On each side of the microscope's stand, the front and rear legs need a tie near the floor. Both legs are welded steel posts, 100 mm square with 8 mm corner radii, and their centres are 930 mm apart. Measured from the floor, the tie may lie anywhere between 70 mm, where the foot plates end, and 230 mm, where cable clips begin.

The worst case is the 600 kg machine being rolled and stopped short by a sill. Worked down to this joint, that bends each end of the tie with about 100 N m. The stand is welded in a jig and painted afterwards, and it lives indoors. We need 20 a year.

The gap between the legs is 930 − 100 = 830 mm, so this is a straight length of S235 square tube, sawn square at both ends and welded in.

The leg's corner radii leave a flat 84 mm wide. A 75 mm tube sits on that flat with 4.5 mm on each side for the seam; an 80 mm tube would leave only 2 mm. With a 6 mm wall the section modulus is about 34 cm³, so 100 N m gives 3 MPa. Strength is no issue, and the tube is there to keep the legs square.

The seams shut both ends, so the air inside needs a way out as it heats. One 7 mm hole at mid-length does that. It is in the underside, where dirt and spray don't settle into it.

The part in OpenSCAD (millimetres):

```openscad
// Lower short rail, drawn along x from the middle of its axis, with +z up; in the stand it runs from front to rear, with its axis 122.5 above the floor.

$fn = 96;
eps = 0.01;

VENT = 7;  // lets the air out of a tube that is welded shut
LEG_Y = 465;
LEG_TUBE = [100, 100, 5, 8];  // width, height, wall, corner radius
LOW_TUBE = [75, 75, 6, 8];
LEG = LEG_TUBE[0];
RAIL_SHORT = 2 * LEG_Y - LEG;

module rounded_rectangle(width, height, radius) {
    offset(r = radius)
        square([width - 2 * radius, height - 2 * radius], center = true);
}

// Hollow section along x, centred on the origin.
module tube(section, length) {
    width = section[0];
    height = section[1];
    wall = section[2];
    radius = section[3];
    rotate([90, 0, 90])
        linear_extrude(height = length, center = true)
            difference() {
                rounded_rectangle(width, height, radius);
                rounded_rectangle(width - 2 * wall, height - 2 * wall, radius - wall);
            }
}

section = LOW_TUBE;
length = RAIL_SHORT;

difference() {
    tube(section, length);
    translate([0, 0, -section[1] / 2 - eps])
        cylinder(d = VENT, h = section[2] + 2 * eps);
}
```
